Liquid is drawn from the floor of a stirred culture flask through this part. It hangs from a soft elbow whose socket has a 5.8 mm bore, 15 mm deep from its mouth, widening to 6.65 mm at the entry; the elbow's own passage is 3.2 mm. With the part lying against the flask's wall, the socket's mouth is up to about 130 mm above the floor, and the elbow can give by some 20 mm. The part must stay straight in the stirred liquid, bear a 15 N pull at the socket, and survive gamma sterilisation at up to 40 kGy. Annual quantity is 30,000.

A straight leg with one constant section needs no mould. I use extruded medical PP tubing, sawn to length, which is stiff enough to stay straight and safe with culture liquid. Its toughness after 40 kGy needs a test.

The bore is 3.2 mm, so there is no step where it meets the elbow's passage. The outside is 6.35 mm: it slips into the 6.65 mm entry, then stretches the 5.8 mm bore by 9%, which grips and seals without glue. That leaves a wall of about 1.6 mm.

Length is 152.4 mm. With 15 mm in the socket, 137.4 mm hangs free, about 7 mm more than the greatest height to the floor. The tip therefore always gets there, and the elbow takes up the excess. But a square tip can be pressed flat on the floor, which shuts the 3.2 mm bore and stops the draw. So the lower end is sawn at 45°, with 152.4 mm kept to the long point; the bore opens sideways, from about 1.6 to 4.8 mm above the floor. Once the liquid is lower than that upper edge the tube starts to take air, and the flask is tilted toward it for the rest. The upper end stays square and goes into the socket.

CAD program (OpenSCAD, mm):

```openscad
// Dip tube.

$fn = 96;

TUBE_D = 6.35;
TUBE_BORE = 3.2;
DIP_L = 152.4;  // to the long point
TIP_CUT = 45;  // degrees from square, so that the floor can't shut the bore

eps = 0.01;

difference() {
    cylinder(d = TUBE_D, h = DIP_L + eps);
    translate([0, 0, -eps])
        cylinder(d = TUBE_BORE, h = DIP_L + 3 * eps);
    // Slanted lower end; the end at z = 0 goes into the socket
    translate([TUBE_D / 2, 0, DIP_L])
        rotate([0, -TIP_CUT, 0])
            translate([-2 * TUBE_D, -TUBE_D, 0])
                cube([4 * TUBE_D, 2 * TUBE_D, 2 * TUBE_D]);
}
```
